- This is the lowest plate of a camera backpack that is cemented to a live beetle.
- Datum: centre of the cement bed; x runs to the rear, y to the far side.
- Below: an oval bed of wax cement, 5 mm along x and 3 mm along y, on arched wing cases.
- Above: a flat plate to be glued on, from x -3.9 to 2.1 and y -6.4 to 1.8, with two windows of 4.4 x 2.4 mm centred at x -0.9, y -3.1 and 0.
- About 1.0 mm lies between that plate and the crown of the wing cases, for this part and the cement.
- Load: 22 mN sideways, about 4 mm above the wing cases.
- The pack is picked up with tweezers at the near side, where the cell's edge is at y -5.85.
- Ten a year; every milligram counts.

The cement needs a full surface to grip, while the rest of the part only has to reach the plate above and the tweezers. A flat piece of 0.3 mm phenolic laminate, cut by laser, does both and leaves about 0.7 mm for cement at the crown.

The main plate is 4.6 x 8.2 mm and ends at x 0.7, short of the cement's rear end at 2.5. An oval heel of 5 x 3 mm therefore carries it on over the whole bed. This area stays solid: the sideways load of 0.09 N mm pulls at the cement's edge with only about 16 kPa if the full oval works.

Away from the cement, a window of 3.0 x 2.4 mm between 0.8 mm rails saves about 3 mg. The near edge lies at y -6.4, 0.55 mm outside the cell, as a grip for tweezers.

The main plate starts at x -3.9, flush with the plate above, and its near edge is plain. A start at x -5.0, with the window longer to match, and a stub of 0.3 x 1.1 mm on the near edge would add about 2.7 mg that holds nothing.

The part in FreeCAD (millimetres):

```python
"""Saddle foot. The origin lies on the underside, 1.6 mm ahead of the cement bed's centre and 0.2 mm to its far side; z is up."""

import FreeCAD as App
import Part
from FreeCAD import Vector

THICK_SHEET = 0.3
FOOT_L = 4.6
FOOT_X = -1.6  # the front edge is flush with the plate above
MOUNT_FAR, MOUNT_NEAR, MOUNT_RAIL = 1.6, -6.6, 0.8  # the plates stand out on one side, as a grip for tweezers
MOUNT_WINDOW_Y, MOUNT_WINDOW_W = -3.3, 2.4
BED_AT = (0, -0.2)
BED_L = 5
BED_W = 3
length = FOOT_L

# a heel over the cement
heel_r = BED_W / 2
heel_x = BED_AT[0] - FOOT_X + BED_L / 2 - heel_r
heel_near, heel_far = BED_AT[1] - heel_r, BED_AT[1] + heel_r

sides = Part.makePolygon([
    Vector(heel_x, heel_far, 0),
    Vector(length / 2, heel_far, 0),
    Vector(length / 2, MOUNT_FAR, 0),
    Vector(-length / 2, MOUNT_FAR, 0),
    Vector(-length / 2, MOUNT_NEAR, 0),
    Vector(length / 2, MOUNT_NEAR, 0),
    Vector(length / 2, heel_near, 0),
    Vector(heel_x, heel_near, 0),
])
heel_end = Part.Arc(
    Vector(heel_x, heel_near, 0),
    Vector(heel_x + heel_r, BED_AT[1], 0),
    Vector(heel_x, heel_far, 0),
).toShape()
outline = Part.Wire(sides.Edges + [heel_end])
plate = Part.Face(outline).extrude(Vector(0, 0, THICK_SHEET))

# lightening window
window_l = length - 2 * MOUNT_RAIL
window = Part.makeBox(window_l, MOUNT_WINDOW_W, THICK_SHEET + 2,
                      Vector(-window_l / 2, MOUNT_WINDOW_Y - MOUNT_WINDOW_W / 2, -1))
window = window.makeFillet(0.3, [e for e in window.Edges if e.BoundBox.ZLength > THICK_SHEET])

result = plate.cut(window)
Part.show(result)
```
